Each outrigger of a robot's floor stand is a steel tube, 42 mm outside with a 3 mm wall, and needs an end that carries its levelling foot. Measure from the tube's end face. A 6.6 mm hole in the tube's underside, 20 mm back from that face, takes an M6 screw to hold your part. The foot has an M8 stud, 80 mm long, standing upright and crossing the leg's axis 94 mm beyond the face. Its height is set by turning it in your part. The leg's axis lies 92 mm above the floor.

In the worst brake stop the foot pushes up with 750 N and sideways with 190 N. The stand lives indoors on floors that get mopped. Four per stand makes 240 a year.

Everything here is round except two cross holes, so I turn it from free-cutting steel bar and nickel plate it against damp.

A plug 35.7 mm across and 40 mm long slides into the 36 mm tube, and a collar 45 mm wide and 3 mm thick covers the tube's end. The M6 thread sits in the plug, 20 mm back. Outside, the bar steps from 32 mm to 19 mm, ending 106 mm out with a shallow recess in the tip.

The M8 thread goes right through the 19 mm part, which gives it over two diameters of engagement and leaves 5.5 mm of steel on each side. The thin part begins 39 mm from the stud. There 750 N gives 29 N m, and with a section modulus of 673 mm³ the stress is 43 MPa. The sideways push adds less than 30 MPa, and the sum is still low for this steel.

The part in FreeCAD (millimetres):

```python
"""Leg end. z runs outward along the leg from the tube's end face, and +X points down, to the tube's underside."""

import FreeCAD as App
import Part
from FreeCAD import Vector

PITCH = {3: 0.5, 4: 0.7, 5: 0.8, 6: 1, 8: 1.25, 16: 2}
X = Vector(1, 0, 0)
Z = Vector(0, 0, 1)
LEG_D = 42
LEG_WALL = 3
LEG_PLUG, LEG_SCREW = 40, 20
LEG_END = ((45, 3), (32, 55), (19, 106))  # diameter, and how far it reaches past the tube
LEG_TIP = (15, 5)  # recess in the tip
FOOT_AT = 94


def broken(points, edge=0.3):
    """A half section (diameter, z) with a chamfer on each outer corner."""
    corners = [Vector(d / 2, z, 0) for d, z in points]
    sense = sum(a.cross(b).z for a, b in zip(corners, corners[1:] + corners[:1]))
    out = []
    for before, here, after in zip(corners[-1:] + corners, corners, corners[1:] + corners[:1]):
        a, b = here - before, after - here
        shortest = min(a.Length, b.Length)
        outer = a.cross(b).z * sense > 0
        a.normalize()
        b.normalize()
        if here.x > 0 and abs(a.dot(b)) < 0.1 and outer and shortest > 2.4 * edge:
            out += [here - a * edge, here + b * edge]
        else:
            out.append(here)
    return [(round(2 * p.x, 3), round(p.y, 3)) for p in out]


def half_section(points):
    """The face to revolve, from corners (diameter, z)."""
    corners = [Vector(d / 2, 0, z) for d, z in points]
    return Part.Face(Part.makePolygon(corners + corners[:1]))


def tap(d, depth, spot):
    """The cutter for a tapped hole with its mouth at spot, facing +X."""
    # Diameter and depth of the drill that goes before a tap
    core, deep = d - PITCH[d], depth + 2 * PITCH[d]
    side = [(0, 1), (d, 1), (d, -depth), (core, -depth), (core, -deep), (0, -deep - 0.182 * core)]
    cutter = half_section(side).revolve(Vector(0, 0, 0), Z, 360)
    cutter.Placement = App.Placement(spot, App.Rotation(Vector(0, 1, 0), 90))
    return cutter


LEG_PLUG_D = LEG_D - 2 * LEG_WALL - 0.3
LEG_END_PROFILE = broken([(0, -LEG_PLUG), (LEG_PLUG_D, -LEG_PLUG), (LEG_PLUG_D, 0), (LEG_END[0][0], 0), LEG_END[0], (LEG_END[1][0], LEG_END[0][1]),
                          (LEG_END[1][0], LEG_END[1][1] - 4), (LEG_END[2][0], LEG_END[1][1]), LEG_END[2], (LEG_TIP[0], LEG_END[2][1]),
                          (LEG_TIP[0], LEG_END[2][1] - LEG_TIP[1]), (0, LEG_END[2][1] - LEG_TIP[1])], 0.8)

piece = half_section(LEG_END_PROFILE).revolve(Vector(0, 0, 0), Z, 360)

# M8 through the tip, for the foot
through = Part.makeCylinder(8 / 2, LEG_END[2][0] + 2, Vector(-LEG_END[2][0] / 2 - 1, 0, FOOT_AT), X)
piece = piece.cut(through)

# M6 in the plug, for the screw through the tube
piece = piece.cut(tap(6, 11, Vector(LEG_PLUG_D / 2, 0, -LEG_SCREW)))

result = piece
Part.show(result)
```
